Body for a three-jaw lathe chuck up to 280 across: 2,000 a year, 2,000 rpm, coolant. Datum: front face centre, z outward; mm.
- Jaws at 0, 120 and 240° slide radially. Each is 27.96 wide, has side grooves 5.7 deep from z −6.98 to −16.02, bears on teeth at −25.4 (tips −27) and grips with 24.3 kN at z 18.
- A scroll, 104 bore and 190 outside, turns between z −23 and −45.
- Pinions at 60, 180 and 300° lie on z −54: heads 35.96 across at radius 99 to 122.5, pilots 11.96 at radius 42 to 53.5. An M8 screw with a 5.9 pin, from behind, holds each at radius 108, 18 to the side.
- A flange, 238 spigot, seats at z −82; six M10 screws at radius 107: 25, 90, 150, 210, 270, 330°.
- Also fitted: M10 lifting eye, 8 × 9 drive-in grease nipple, 21 × 0.5 badge.
- A 65 bar passes through.

Everything that must run true, hub, guides and flange recess, belongs in one piece, so that it can be ground from one axis. Ductile iron, sand cast, gives the deep cavity and hub cheaply and isn't brittle at speed.

The bore is 76 mm. The hub is 103.98 mm, for 0.02 mm of play in the scroll. Each slot is 28 mm wide with two 9 mm ribs, 20 mm apart, which take the jaw's tipping moment of 24.3 kN × 43.4 mm = 1,055 Nm. Reliefs at the ribs' roots let the grinding wheel run out. The slots are open at both ends for a T-slot cutter.

Pinion heads run in 36 mm seats in the 250 mm rim and pilots in 12 mm holes in the hub, bored in line. The holes stop 2 mm short of the bore to keep chips out. Grease reaches the scroll through a 4 mm way under the nipple. One to three dots on the slot floors show which jaw goes where.

CAD program (build123d, mm):

```python
"""Body."""

from math import cos, radians, sin
from build123d import *

HUB_PLAY = 0.02
EDGE = 0.5  # small chamfers
MARK_D, MARK_DEPTH, MARK_PITCH, MARK_AT = 3, 0.5, 5, 120  # one, two or three dots pair each jaw with its slot
JAWS = 3
SLOT_ANGLES = [k * 360 / JAWS for k in range(JAWS)]
PINION_ANGLES = [a + 180 / JAWS for a in SLOT_ANGLES]
BODY_R, BODY_BACK, BODY_CHAMFER = 125, -101, 1.5
BORE_R, BORE_CHAMFER = 38, 1
HUB_END = -65
SCROLL_BORE_R, CAVITY_R, CAVITY_FLOOR = 52, 96, -23
HUB_R = SCROLL_BORE_R - HUB_PLAY / 2
RECESS_R, RECESS_FLOOR = 119, -82  # takes the rear flange
SLOT_W, SLOT_FLOOR = 28, -28
RIB_TOP, RIB_BOTTOM, RIB_GAP = -7, -16, 20  # the slot's flanks guide the jaw both before and behind the ribs
UNDERCUT_W, RIB_RELIEF = 28.5, 2.5  # grinding reliefs at the ribs' roots
EYE_M, EYE_Z, EYE_ANGLE = 10, -48, SLOT_ANGLES[1]  # takes a DIN 580 lifting eye, over the centre of mass
EYE_SEAT_D, EYE_SEAT_R, EYE_TAP_DEPTH, EYE_DRILL_DEPTH = 26, 124, 20, 23
BADGE_AT = 96
BADGE_ANGLE = PINION_ANGLES[1]
BADGE_SEAT_D, BADGE_SEAT_DEPTH = 21.2, 0.6
NIPPLE_D, NIPPLE_AT, NIPPLE_ANGLE = 8, 71, PINION_ANGLES[0]
NIPPLE_L = 9
GREASE_WAY_D = 4
TOE = 72
PINION_Z = -54
PINION_D = 36
PILOT_D = 12
PILOT_FLOOR = 40
GROOVE_AT = 108
RETAINER_M = 8
RETAINER_HOLE_D = 6
RETAINER_HOLE_DEPTH = 42
RETAINER_SEAT_D, RETAINER_SEAT_DEPTH, RETAINER_TAP_DEPTH = 13, 4.5, 19
SCREW_M = 10
SCREWS = 6
SCREW_CIRCLE_R = 107
SCREW_ANGLE = 30
SCREW_TAP_DEPTH, SCREW_DRILL_DEPTH = 20, 25
SCREW_OFFSET = 5
COARSE = {8: 1.25, 10: 1.5, 12: 1.75}  # ISO metric pitches
UP = (Align.CENTER, Align.CENTER, Align.MIN)
DOWN = (Align.CENTER, Align.CENTER, Align.MAX)


def polar(r, angle):
    return Vector(r * cos(radians(angle)), r * sin(radians(angle)))


def turned(outline):
    """The solid of an (r, z) outline about z; a third number is the corner's radius."""
    with BuildPart() as part:
        with BuildSketch(Plane.XZ) as sketch:
            Polygon(*[corner[:2] for corner in outline], align=None)
            for r, z, radius in (corner for corner in outline if len(corner) > 2):
                fillet(sketch.vertices().sort_by_distance((r, z))[0], radius)
        revolve(axis=Axis.Z)
    return part.part


def radial(angle, z=PINION_Z):
    """A place on the chuck's axis whose own z points outward."""
    return Rot(0, 0, angle) * Pos(0, 0, z) * Rot(0, 90, 0)


def ring_of(r, count, start):
    return [polar(r, start + k * 360 / count) for k in range(count)]


RETAINER_PLACES = [Vector(GROOVE_AT, PINION_D / 2).rotate(Axis.Z, a) for a in PINION_ANGLES]
SCREW_PLACES = [polar(SCREW_CIRCLE_R, SCREW_ANGLE - SCREW_OFFSET), *ring_of(SCREW_CIRCLE_R, SCREWS, SCREW_ANGLE)[1:]]
SLOT_MARKS = [polar(MARK_AT - k * MARK_PITCH, a) for n, a in enumerate(SLOT_ANGLES, 1) for k in range(n)]
BODY_OUTLINE = [
    (BORE_R + BORE_CHAMFER, 0), (BODY_R - BODY_CHAMFER, 0), (BODY_R, -BODY_CHAMFER),
    (BODY_R, BODY_BACK + BODY_CHAMFER), (BODY_R - BODY_CHAMFER, BODY_BACK),
    (RECESS_R + EDGE, BODY_BACK), (RECESS_R, BODY_BACK + EDGE), (RECESS_R, RECESS_FLOOR),
    (CAVITY_R, RECESS_FLOOR), (CAVITY_R, CAVITY_FLOOR), (HUB_R, CAVITY_FLOOR),
    (HUB_R, HUB_END + BORE_CHAMFER), (HUB_R - BORE_CHAMFER, HUB_END),
    (BORE_R + BORE_CHAMFER, HUB_END), (BORE_R, HUB_END + BORE_CHAMFER), (BORE_R, -BORE_CHAMFER)]
SLOT_SECTION = [(SLOT_W, 0, RIB_TOP), (UNDERCUT_W, RIB_TOP + RIB_RELIEF, RIB_TOP), (RIB_GAP, RIB_TOP, RIB_BOTTOM),
                (UNDERCUT_W, RIB_BOTTOM, RIB_BOTTOM - RIB_RELIEF), (SLOT_W, RIB_BOTTOM, SLOT_FLOOR)]

with BuildPart() as body:
    add(turned(BODY_OUTLINE))
    # Jaw slots, each with two guide ribs
    for angle in SLOT_ANGLES:
        with BuildSketch(Plane.YZ.rotated((0, 0, angle))):
            for width, top, bottom in SLOT_SECTION:
                with Locations((0, (top + bottom) / 2)):
                    Rectangle(width, top - bottom)
        extrude(amount=BODY_R, mode=Mode.SUBTRACT)
    with Locations((0, 0, SLOT_FLOOR)), Locations(*SLOT_MARKS):
        Cylinder(MARK_D / 2, MARK_DEPTH, align=DOWN, mode=Mode.SUBTRACT)
    # Spot face and thread for the lifting eye
    with Locations(radial(EYE_ANGLE, EYE_Z) * Pos(0, 0, EYE_SEAT_R)):
        Cylinder(EYE_SEAT_D / 2, EYE_M, align=UP, mode=Mode.SUBTRACT)
        Cylinder(EYE_M / 2, EYE_TAP_DEPTH, align=DOWN, mode=Mode.SUBTRACT)
        Cylinder((EYE_M - COARSE[EYE_M]) / 2, EYE_DRILL_DEPTH, align=DOWN, mode=Mode.SUBTRACT)
    # Pinion seats in rim and hub
    with Locations(*[radial(a) * Pos(0, 0, BODY_R) for a in PINION_ANGLES]):
        Cylinder(PINION_D / 2, BODY_R - TOE, align=DOWN, mode=Mode.SUBTRACT)
        Cylinder(PILOT_D / 2, BODY_R - PILOT_FLOOR, align=DOWN, mode=Mode.SUBTRACT)
    # Tapped holes in the recess
    with Locations((0, 0, RECESS_FLOOR)):
        with Locations(*RETAINER_PLACES):
            for d, depth in ((RETAINER_SEAT_D, RETAINER_SEAT_DEPTH), (RETAINER_M, RETAINER_TAP_DEPTH), (RETAINER_HOLE_D, RETAINER_HOLE_DEPTH)):
                Cylinder(d / 2, depth, align=UP, mode=Mode.SUBTRACT)
        with Locations(*SCREW_PLACES):
            Cylinder(SCREW_M / 2, SCREW_TAP_DEPTH, align=UP, mode=Mode.SUBTRACT)
            Cylinder((SCREW_M - COARSE[SCREW_M]) / 2, SCREW_DRILL_DEPTH, align=UP, mode=Mode.SUBTRACT)
    # Badge seat, nipple seat and the grease way to the spiral
    with Locations(polar(BADGE_AT, BADGE_ANGLE)):
        Cylinder(BADGE_SEAT_D / 2, BADGE_SEAT_DEPTH, align=DOWN, mode=Mode.SUBTRACT)
    with Locations(polar(NIPPLE_AT, NIPPLE_ANGLE)):
        Cylinder(NIPPLE_D / 2, NIPPLE_L + EDGE, align=DOWN, mode=Mode.SUBTRACT)
        Cylinder(GREASE_WAY_D / 2, -CAVITY_FLOOR, align=DOWN, mode=Mode.SUBTRACT)

result = body.part
```
